- Holds an inspection camera on the output of its tilt drive.
- Datum: centre of the drive's output face, z along the tilt axis toward the camera, x up with the camera level, y forward.
- Drive output: 40 mm across, with a 12 mm pilot 1.5 mm high and three M2.5 screws on a 21 mm circle, one at the bottom.
- Camera: 165 g, 44 mm wide along the axis, centred at z = 30. Its top is at x = 21, with two M2.5 threads at z = 22 and 38. The tilt axis passes through its centre of mass.
- A 2.4 mm lead comes out of the drive's hollow axis and must reach the camera's back.
- Fixed stop pin: 3 mm across, 24 mm behind the axis, ending at z = 2.5. Travel is 30 degrees up and 90 down, with a stop just beyond each end.
- Motor torque at the stop: 0.25 N m. Manoeuvres: 2.5 g.
- 60 cameras a year.

The camera is screwed from above and driven from the side, so the cradle is a small angle: one leg on the drive, one over the camera. It is laser cut from 3 mm 5052-H32 and bent once.

Strength isn't the issue. The camera at 2.5 g is 4 N, and at 28.5 mm from the upright leg it bends the 24 mm wide corner at 115 / 36 mm³ = 3 MPa. The thickness serves the countersunk screws, which keep 1.6 mm of metal under their heads. Flush heads matter, since the lead runs over this face in the 5 mm gap beside the camera.

The top leg's inner face lies at x = 21, flat on the camera, so the tilt axis stays in its centre of mass and the motor holds none of the camera's weight. The cradle's own top leg, 10 g at 22 mm from the axis, takes only 0.002 N m.

For the stop, the disc grows a rim out to 29 mm radius with a curved slot, 4 mm wide, round the pin. The slot's ends meet the pin about 3 degrees past each end of travel. The peak torque presses there with 0.25 / 0.024 = 10 N.

CAD program (build123d, mm):

```python
"""Cradle."""

import math
from build123d import *

M25_CLEAR = 2.9
M25_SINK = 5.7  # head of ISO 10642 M2.5
DRIVE_D = 40
DRIVE_H = 23
FIXED_BOLTS, OUTPUT_BOLTS, BOLT_START = 34, 21, 60
DRIVE_PILOT_D = 12
LINK_T, LINK_BEND, LINK_W, LINK_WINDOW = 3, 4, 24, 9
TILT_SIDE = 43
TILT_RANGE = (-30, 90)
STOP_R = 24
STOP_SLOT = 4
STOP_RIM = 5
OVERTRAVEL = 2
CAMERA = (44, 40, 42)
CAMERA_BOLTS = 16
CAMERA_GAP = 5
CRADLE_X = -TILT_SIDE + LINK_T + DRIVE_H
CAMERA_X = CRADLE_X + LINK_T + CAMERA_GAP + CAMERA[0] / 2
CRADLE_REACH = CAMERA[2] / 2 + LINK_T
UP = (Align.CENTER, Align.CENTER, Align.MIN)
CUT = Mode.SUBTRACT


def sin(a):
    return math.sin(math.radians(a))


def cos(a):
    return math.cos(math.radians(a))


def polar(r, a):
    return r * cos(a), r * sin(a)


FIXED_SCREWS = [polar(FIXED_BOLTS / 2, BOLT_START + 120 * k) for k in range(3)]
OUTPUT_SCREWS = [polar(OUTPUT_BOLTS / 2, BOLT_START + 120 * k) for k in range(3)]
BEND_OUT = LINK_T + LINK_BEND


def link_foot(reach, stop, rim=True):
    """The leg that is screwed to the drive's output at the origin, out to its bend along +X. stop: the angles between which the stop pin runs, in a slot if the leg has a rim."""
    start, end = stop[0] - OVERTRAVEL, stop[1] + OVERTRAVEL
    with BuildSketch() as leg:
        Circle(DRIVE_D / 2)
        Rectangle(reach, LINK_W, align=(Align.MIN, Align.CENTER))
        track = CenterArc((0, 0), STOP_R, start, end - start, mode=Mode.PRIVATE)
        if rim:
            SlotArc(track, 2 * STOP_RIM)
        SlotArc(track, STOP_SLOT, mode=CUT)
        with Locations((reach - BEND_OUT, 0)):
            Rectangle(reach, LINK_W + 8, align=(Align.MIN, Align.CENTER), mode=CUT)
    return leg.sketch


def cradle_wing():
    with BuildSketch() as leg:
        with Locations((BEND_OUT, 0)):
            Rectangle(CAMERA_GAP + CAMERA[0] - 6, LINK_W, align=(Align.MIN, Align.CENTER))
        fillet(leg.vertices().group_by(Axis.X)[-1], 6)
        with Locations((CAMERA_X - CRADLE_X, 0)), GridLocations(CAMERA_BOLTS, 0, 2, 1):
            Circle(M25_CLEAR / 2, mode=CUT)
    return leg.sketch


def wing_plane(reach):
    """The outer face of the top leg: the leg's own X runs along the cradle's Z, and the normal points inward."""
    return Plane((reach, 0, 0), x_dir=(0, 0, 1), z_dir=(-1, 0, 0))


def wing_screws(rise):
    """Holes for a further drive on the second leg. The cradle carries none, so they aren't cut."""
    return [(rise - x, y) for x, y in (*FIXED_SCREWS, (STOP_R, 0))]


TILT_STOP = (-90 - TILT_RANGE[1], -90 - TILT_RANGE[0])
foot = link_foot(CRADLE_REACH, TILT_STOP)
wing = cradle_wing()
reach = CRADLE_REACH
rise = None

with BuildPart() as part:
    extrude(foot, LINK_T, dir=(0, 0, 1))
    extrude(wing_plane(reach) * wing, LINK_T, dir=(-1, 0, 0))
    with BuildSketch(Plane.XZ):
        with Locations((reach - BEND_OUT, BEND_OUT)):
            Circle(BEND_OUT)
            Circle(LINK_BEND, mode=CUT)
            Rectangle(BEND_OUT, BEND_OUT, align=(Align.MIN, Align.MAX), mode=Mode.INTERSECT)
    extrude(amount=LINK_W / 2, both=True)
    Hole(DRIVE_PILOT_D / 2, LINK_T)
    with Locations(Plane.XY.offset(LINK_T)), Locations(*OUTPUT_SCREWS):
        CounterSinkHole(M25_CLEAR / 2, M25_SINK / 2, LINK_T, 90)
    if rise:
        with Locations((reach - BEND_OUT, 0, 0)):
            Cylinder(LINK_WINDOW / 2, LINK_T, align=UP, mode=CUT)
            Box(BEND_OUT, LINK_WINDOW, BEND_OUT, align=(Align.MIN, Align.CENTER, Align.MIN), mode=CUT)
        with Locations(Plane((reach, 0, 0), x_dir=(0, 0, 1), z_dir=(1, 0, 0))):
            with Locations(*wing_screws(rise)):
                CounterSinkHole(M25_CLEAR / 2, M25_SINK / 2, LINK_T, 90)

result = part.part
```
